It collects the torque of three planet gears in a prosthetic hand's gearbox and hands it to a pinion outside. Datum: the planets' end faces, z positive toward the output.

- Planets: on 2.5 mm hardened pins, 4.95 mm from the axis, 120° apart.
- Ring gear round it: 15.5 mm clear inside, up to the cover's face at z 2.3.
- Bearing: a plain 5 mm bronze bore in the cover, z 2.3 to 10.3.
- Pinion: z 10.9 to 15.5, 4 mm bore with a flat 1.5 mm from the centre. It must come off for service. Its teeth act at a radius of 4.2 mm.
- Overload torque: 0.83 N m. Speed: about 95 rpm.
- Greased; 150 pieces a year.

Flange and shaft are one turned piece of 42CrMo4, so no joint between them has to carry the torque.

The flange is 14.6 mm across, which clears the ring gear and leaves 1.1 mm outside the pin holes. It is 2.15 mm thick and fills the gap between planets and cover but for running play. The pins are pressed into holes 0.02 mm under their size. At overload each carries 0.83 N m / (3 x 4.95 mm) = 56 N.

A 4.96 mm journal runs through the whole 8 mm of the bronze bore. The pinion sits right behind it, so its tooth force of about 210 N acts only 2.3 mm beyond the shaft's step. Bending and torsion together stay under 200 MPa there, with the flat taken off.

The end is 3.96 mm with a milled flat. The pinion slides on, and a clip in a 3.2 mm groove holds it. The groove lies beyond the pinion and carries no torque.

The model, in build123d:

```python
"""Output carrier. z runs toward the output, but the planets' end faces, the brief's datum, lie at z = 17.5 here."""

import math
from build123d import *

def sind(angle):
    return math.sin(math.radians(angle))


def cosd(angle):
    return math.cos(math.radians(angle))


def polar(centre, radius, angle):
    return centre[0] + radius * cosd(angle), centre[1] + radius * sind(angle)


BELT_SIDE = 10.5
SUN = (0.3, 12, 0.25)
PLANET = (0.3, 21, -0.25)


def apart(a, b):
    return a[0] * (a[1] + b[1]) / 2


PIN_D = 4
JOURNAL_D = 5
PRESS, PLAY = 0.02, 0.04  # a pressed shaft is so much over its hole, a running one so much under
CLIP_GROOVE, CLIP_WIDE, CLIP_END = 3.2, 0.7, 1.2  # DIN 6799 3.2
RELEASE_GROOVE = 4
DRIVE_FLAT = 1.5
FLAT_PLAY = 0.02
DRIVE_PINION_WIDE = 4.6
WHEEL_THICK = 4
WHEEL_Y = -18.3
CARTRIDGE_Y = BELT_SIDE - 0.1
CARTRIDGE_LONG = 22.8
COVER_THICK = 3
PLANET_FROM, PLANET_WIDE, CARRIER_THICK = 14, 3.5, 2.15
PLANET_R = apart(SUN, PLANET)
PLANET_ANGLES = (0, 120, 240)
PLANET_PIN = 2.5
CARRIER_FROM, CARRIER_D = PLANET_FROM + PLANET_WIDE + 0.1, 14.6
OUTPUT_COVER_FROM = CARTRIDGE_LONG - COVER_THICK
DRIVE_PINION_FROM = CARTRIDGE_Y - WHEEL_Y - (DRIVE_PINION_WIDE - WHEEL_THICK) / 2
TAPER = 0  # in place of a step's diameter: a cone from the step before to the next


def block(x0, x1, y0, y1, z0, z1):
    return Solid.make_box(x1 - x0, y1 - y0, z1 - z0, Plane((x0, y0, z0)))


def rod(d, z0, z1, at=(0, 0)):
    return Solid.make_cylinder(d / 2, z1 - z0, Plane((*at, z0)))


def profile(steps, edge=0.3, bore=False):
    """The line (radius, z) of steps (diameter, z to which it reaches), which follow the z at which they start.

    Outer corners are chamfered, but for those of a cone or a clip's groove."""
    start, *steps = steps
    way, line = (-1 if bore else 1), []
    for k, (d, end) in enumerate(steps):
        before, after = (way * (d - steps[i][0]) / 2 if 0 <= i < len(steps) else 9 for i in (k - 1, k + 1))
        for z, drop, toward in ((start, before, 1), (end, after, -1)):
            size = min(edge, (end - start) / 4)
            plain = drop < 9 and steps[k - toward][0] in (TAPER, CLIP_GROOVE, RELEASE_GROOVE)
            corner = [(d / 2 - way * size, z), (d / 2, z + toward * size)] if size and drop > size + 0.1 and not plain else [(d / 2, z)]
            line += corner[::toward] if d != TAPER else []
        start = end
    return line


def section(outside, bore=None, edge=0.3):
    """Half of a turned piece, cut along its axis."""
    line = profile(outside, edge)
    back = profile(bore, edge, True)[::-1] if bore else [(0, line[-1][1]), (0, line[0][1])]
    return Face(Wire.make_polygon([(r, 0, z) for r, z in line + back]))


def clipped(d, z):
    """A shaft's end from z on, with the groove of its clip."""
    return (d, z + 0.05), (CLIP_GROOVE, z + 0.05 + CLIP_WIDE), (d, z + 0.05 + CLIP_WIDE + CLIP_END)


def flat(distance, z0, z1):
    return block(distance, 10, -10, 10, z0, z1)


CARRIER = (CARRIER_FROM, (CARRIER_D, CARRIER_FROM + CARRIER_THICK), (JOURNAL_D - PLAY, DRIVE_PINION_FROM), *clipped(PIN_D - PLAY, DRIVE_PINION_FROM + DRIVE_PINION_WIDE))

with BuildPart() as carrier:
    revolve(section(CARRIER), Axis.Z)
    add([flat(DRIVE_FLAT - FLAT_PLAY, DRIVE_PINION_FROM, 60), *(rod(PLANET_PIN - PRESS, 0, OUTPUT_COVER_FROM, polar((0, 0), PLANET_R, a)) for a in PLANET_ANGLES)], mode=Mode.SUBTRACT)

result = carrier.part
```
